- What it does: scrubs tiles, liner and concrete under water and throws dirt back toward an intake.
- Datum: roller axis, inner end.
- Carrier: a stiff core 132.4 mm long, 51 mm across at the inner end and 48.2 mm at the outer. Four keys at 90 degrees, 1 mm proud, run along the first 120.4 mm and narrow from 3.2 mm at the inner end to 0.7 mm.
- The floor lies 47.5 mm from the axis. The robot's tracks stand on it, and the brush mustn't lift them.
- Speed 106 rpm, while the robot travels at 0.18 m/s. Torque up to 2 N m.
- A frame stands 1.3 mm beyond the outer end.
- At 84.7 mm a screwdriver up to 6 mm thick passes across the roller, midway between keys.
- Chlorine, sun between uses.
- 60,000 a year.

EPDM stands chlorine and sun and bends without tearing paint or liner. The fin tips are drawn to just touch the floor at 47.5 mm. The core stretches the sleeve and pushes them out by about 0.5 mm more, which the thin fins take up by bending. The tips move at 0.53 m/s, about three times the travel speed, so they wipe and don't merely roll.

There are 24 fins, 1.7 mm thick at the core's surface and 1 mm at the tip. Slits 13 mm deep divide them into tabs, mostly 17.5 mm wide, which bend one by one over grout and steps. The slits are staggered by half a tab from one fin to the next, so each fin sweeps what its neighbour's slits miss.

The bore is 2% smaller than the core and grips it all along. Grooves take the keys, which carry the torque. A 7 mm hole lets the driver through.

The rubber mould has four jaws round a core pin. They part along four fins, and the other fins bend as the jaws open.

The part in build123d (millimetres):

```python
"""Brush sleeve."""

import functools
import math
from build123d import *

DRAFT = 1
RIB_DRAFT = 0.6
WHEELBASE = 257
FRONT_R, REAR_R = 67.5, 47.5
BAND = 3
CLEAT = 4.5
FRONT_Z, REAR_Z = FRONT_R + BAND + CLEAT, REAR_R + BAND + CLEAT
LEAN = math.atan2(FRONT_Z - REAR_Z, WHEELBASE)
MODULE = 2
PINION_TEETH, RING_TEETH = 13, 54
GEAR_CENTRES = MODULE * (RING_TEETH - PINION_TEETH) / 2
MESH_ANGLE = 7 * 360 / RING_TEETH
MOTOR_Y = GEAR_CENTRES * math.cos(math.radians(MESH_ANGLE) - LEAN)
MOTOR_Z = FRONT_Z + GEAR_CENTRES * math.sin(math.radians(MESH_ANGLE) - LEAN)
BRUSH_Y, BRUSH_Z = -MOTOR_Y, 2 * FRONT_Z - MOTOR_Z
BRUSH_R = BRUSH_Z  # the fins' tips sweep the floor that the tracks stand on
BRUSH_X, BRUSH_L = 3.3, 132.4
FINS, TABS, SLIT, SLIT_DEPTH = 24, 7, 1.4, 13
CORE_D = 51
SLEEVE_HOLE_D = 7
NOSE_POSTS = [(-88, BRUSH_Y), (88, BRUSH_Y)]
FRONT = Plane.XZ  # sketches in x and z, extruded along -y


def join(*shapes):
    add(list(shapes))


def cut(*shapes):
    add(list(shapes), mode=Mode.SUBTRACT)


def taper(height, draft=DRAFT):
    return abs(height) * math.tan(math.radians(draft))


def rect(u0, u1, v0, v1, radius=0, far_radius=None):
    far = radius if far_radius is None else far_radius
    return [(u0, v0, radius), (u1, v0, radius), (u1, v1, far), (u0, v1, far)]


def strip(a, b, width, radius=0):
    """The corners of a bar of that width from a to b."""
    across = (Vector(*b) - Vector(*a)).normalized().rotate(Axis.Z, 90) * width / 2
    return [(p[0] + s * across.X, p[1] + s * across.Y, radius) for p, s in ((a, -1), (b, -1), (b, 1), (a, 1))]


def outline(corners, grow=0):
    """A closed sketch line through corners (u, v) or (u, v, fillet radius), offset outward by grow."""
    points = [Vector(*c[:2]) for c in corners]
    hand = math.copysign(1, sum(a.cross(b).Z for a, b in zip(points, points[1:] + points[:1])))
    stops = []
    for k, corner in enumerate(corners):
        a, b = (points[k] - points[k - 1]).normalized(), (points[(k + 1) % len(points)] - points[k]).normalized()
        out = Vector(a.Y + b.Y, -a.X - b.X) * hand / (1 + a.dot(b))
        tip, convex = points[k] + out * grow, math.copysign(1, a.cross(b).Z * hand)
        if len(corner) > 2 and corner[2]:
            radius = max(corner[2] + convex * grow, 0.2)
            reach = radius * math.sqrt((1 - a.dot(b)) / (1 + a.dot(b)))
            stops.append([tip - a * reach, tip - (out - out.normalized()) * radius * convex, tip + b * reach])
        else:
            stops.append([tip])
    edges = []
    for here, ahead in zip(stops, stops[1:] + stops[:1]):
        if len(here) == 3:
            edges.append(Edge.make_three_point_arc(*here))
        if (ahead[0] - here[-1]).length > 1e-6:
            edges.append(Edge.make_line(here[-1], ahead[0]))
    return Wire(edges)


def drawn(sketch, z0, z1, draft=DRAFT, grow=0, on=Plane.XY):
    """An extrusion of sketch(offset) from z0 to z1 that narrows by the draft on its way; a negative draft widens it."""
    start = on.offset(z0) * sketch(grow)
    if not draft:
        return Solid.extrude(Face(start), on.z_dir * (z1 - z0))
    end = on.offset(z1) * sketch(grow - taper(z1 - z0, draft))
    flat = lambda a, b: a.geom_type == GeomType.LINE and (a % 0).cross(b % 0).length < 1e-9
    sides = [Face(Wire.make_polygon([a @ 0, a @ 1, b @ 1, b @ 0])) if flat(a, b) else Shell.make_loft([Wire([a]), Wire([b])], ruled=True).face() for a, b in zip(start.edges(), end.edges())]
    return Solid(Shell([Face(start), *sides, Face(end)]))


def pad(corners, z0, z1, draft=DRAFT, grow=0, on=Plane.XY):
    return drawn(functools.partial(outline, corners), z0, z1, draft, grow, on)


def block(x0, x1, y0, y1, z0, z1):
    return pad(rect(x0, x1, y0, y1), z0, z1, 0)


def boss(at, d, z0, z1, draft=RIB_DRAFT, on=Plane.XY):
    """A round boss or core pin, d across at z0, narrowing toward z1."""
    base = Plane(on.from_local_coords((*at, z0)), on.x_dir, on.z_dir * math.copysign(1, z1 - z0))
    if not draft:
        return Solid.make_cylinder(d / 2, abs(z1 - z0), base)
    return Solid.make_cone(d / 2, d / 2 - taper(z1 - z0, draft), abs(z1 - z0), base)


def hole(at, d, z0, z1, on=Plane.XY):
    return boss(at, d, z0, z1, 0, on)


def round_about(shape, count, start=0):
    return [shape.rotate(Axis.Z, start + k * 360 / count) for k in range(count)]


def core_keys(grow):
    return round_about(pad(strip((20, 0), (CORE_D / 2 + 1, 0), 3.2), 0, BRUSH_L - 12, RIB_DRAFT, grow), 4, 45)


def driver_holes(d):
    """A hole, d across, through each side of the roller for the screwdriver."""
    return [hole((0, NOSE_POSTS[1][0] - BRUSH_X), d, way * 20, way * 60, FRONT) for way in (-1, 1)]


root, tab = CORE_D / 2, BRUSH_L / TABS
fin = pad([(root, -0.85), (BRUSH_R, -0.5), (BRUSH_R, 0.5), (root, 0.85)], 0, BRUSH_L, 0)
slit = lambda z: block(BRUSH_R - SLIT_DEPTH, BRUSH_R + 1, -2, 2, z - SLIT / 2, z + SLIT / 2)
rows = [fin - [slit(tab * k) for k in range(1, TABS)], fin - [slit(tab * (k + 0.5)) for k in range(TABS)]]
with BuildPart() as part:
    join(boss((0, 0), CORE_D + 5.4, 0, BRUSH_L), *round_about(rows[0], FINS // 2, -180 / FINS), *round_about(rows[1], FINS // 2, 180 / FINS))
    cut(boss((0, 0), 0.98 * CORE_D, 0, BRUSH_L), *core_keys(0.1), *driver_holes(SLEEVE_HOLE_D))

result = part.part
```
